- One of two long walls of a magazine that holds 48 flat cards, each 450 x 60 x 1 mm. The front wall lets only the lowest card out; the rear one lets a 0.8 mm pusher in.
- Screws to two end plates, each 12 mm thick, with centres 463 mm apart.
- M4 threads in each end plate, 15 and 40 mm above the table.
- The cards rest on the table, which ends 20.5 mm behind the front wall. Under that wall lies the slitter's throat plate, 0.2 mm lower than the table.
- The slitter's upper knives turn 1.5 mm in front of the front wall's outer face.
- The gap under the wall must pass one card, never two, and must be adjustable.
- The moving card drags the next one against the wall with about 6 N, spread along it.
- Clean room; cards must not be scratched or shed dust.
- 24 a year.

The lower edge does the metering. At 1.5 mm above the table it passes a 1 mm card with half a millimetre to spare and stops a pair, which would need 2 mm. Over the throat plate the front wall's gap is 1.7 mm, still too low for a pair. The same gap admits the 0.8 mm pusher, so front and rear walls are one part.

Card thickness may vary, so the four screw holes are upright slots, 4.5 mm wide, with 1 mm of adjustment either way.

The wall is 475 mm long, to the outer faces of the end plates. It reaches 50 mm above the table, 2 mm over a full stack. In 3 mm stainless 304 the 6 N drag bows it by about 0.4 mm over 463 mm, which leaves 1.1 mm to the knives. Thinner sheet would be livelier: at 1.5 mm the bow would be eight times that.

Laser cutting gives a straight lower edge, and bare stainless has no coating for cards to rub off. But cut edges are sharp: the next card, pressed against a lower edge left that way, would be scratched and shed dust. So both corners of the lower edge are rounded by 0.1 mm and those of the top edge, which cards pass when they are loaded, by 0.3 mm. The lower edge can spare no more: a card lying on the pusher is only 1.8 mm high, and the wall catches it by 0.3 mm, of which the rounding takes 0.1 mm. The wall's ends and slots are still drawn sharp: before it is made, the drawing must call for deburring them too.

The part in FreeCAD (millimetres):

```python
"""Magazine wall. Its slots set the gap beneath it, which passes one card."""

import FreeCAD as App
import Part
from FreeCAD import Vector

CLEARANCE = {3: 3.4, 4: 4.5, 5: 5.5, 6: 6.6, 8: 9}
LEG_T = 12
CLEAT_PITCH = 45
KNIVES = 10
STRIP = CLEAT_PITCH / 2
CARD_HALF = KNIVES * STRIP
CARD_T = 1
CARD_PLAY = 0.5
MAGAZINE_H = 50
MAGAZINE_T = 3
GATE = 1.5 * CARD_T
LOWER_ROUND, TOP_ROUND = 0.1, 0.3
MAGAZINE_ROWS = (15, 40)
MAGAZINE_Y = CARD_HALF + CARD_PLAY + LEG_T / 2


def slot(y, z, travel, width):
    """An upright slot through the wall, centred on y and z."""
    r = width / 2
    low, high = z - travel / 2, z + travel / 2
    a, b = Vector(0, y + r, low), Vector(0, y + r, high)
    c, d = Vector(0, y - r, high), Vector(0, y - r, low)
    outline = Part.Wire([
        Part.LineSegment(a, b).toShape(),
        Part.Arc(b, Vector(0, y, high + r), c).toShape(),
        Part.LineSegment(c, d).toShape(),
        Part.Arc(d, Vector(0, y, low - r), a).toShape(),
    ])
    return Part.Face(outline).extrude(Vector(MAGAZINE_T, 0, 0))


def long_edges(shape, z):
    """The edges along the wall at height z."""
    return [e for e in shape.Edges if abs(e.CenterOfMass.z - z) < 1e-4 and e.Length > LEG_T]


length = 2 * MAGAZINE_Y + LEG_T
part = Part.makeBox(MAGAZINE_T, length, MAGAZINE_H - GATE, Vector(0, -length / 2, GATE))
part = part.cut([slot(end * MAGAZINE_Y, z, 2, CLEARANCE[4]) for end in (-1, 1) for z in MAGAZINE_ROWS])
part = part.makeFillet(LOWER_ROUND, long_edges(part, GATE))  # the next card is pressed against it
part = part.makeFillet(TOP_ROUND, long_edges(part, MAGAZINE_H))  # cards pass it when they are loaded

result = part
Part.show(result)
```
